Small caster roller for an indoor robot; one per robot, 10 a year.
Datum: the middle of the axle; mm.
1. It turns on a fixed steel pin of 2.0 diameter.
2. The pin's axis is 3.25 above the floor.
3. The fork's cheeks stand 4.1 apart, centred on the datum. The fork's roof is 4.85 above the pin's axis.
4. It carries up to 1 N at 0.2 m/s, in both directions, and is dragged sideways briefly each time the caster swings round.
5. It runs without oil and must not scratch smooth floors.

Dry running on a steel pin calls for acetal, which slides well without oil and is softer than a hard floor. The roller is turned, reamed and parted from bar in one chucking, so bore and tread are concentric.

The axle height fixes the diameter at 6.5 mm. At 0.2 m/s it turns at 0.2 / (π x 0.0065) = 9.8 rev/s, nearly 590 rpm. The bore is 2.1 mm, for 0.1 mm of running play. Pressure on the pin is only 1 / (2 x 3.6) = 0.14 MPa, so a separate bush would add nothing.

It is 3.6 mm wide, which leaves 0.25 mm to each cheek. Chamfers of 0.4 mm take the sharp edge off the tread, so the roller does not dig in when the caster swings round under load.

The part in FreeCAD (millimetres):

```python
"""Roller."""

import FreeCAD as App
import Part
from FreeCAD import Vector

ROLLER_D, ROLLER_W, ROLLER_CHAMFER = 6.5, 3.6, 0.4
ROLLER_BORE = 2.1


def turned(outline):
    """A solid of revolution about z from (radius, z) corners."""
    points = [Vector(x, 0, z) for x, z in outline]
    face = Part.Face(Part.makePolygon(points + points[:1]))
    return face.revolve(Vector(0, 0, 0), Vector(0, 0, 1), 360)


r, w, c = ROLLER_D / 2, ROLLER_W / 2, ROLLER_CHAMFER

result = turned([(ROLLER_BORE / 2, -w), (r - c, -w), (r, c - w), (r, w - c), (r - c, w), (ROLLER_BORE / 2, w)])
Part.show(result)
```
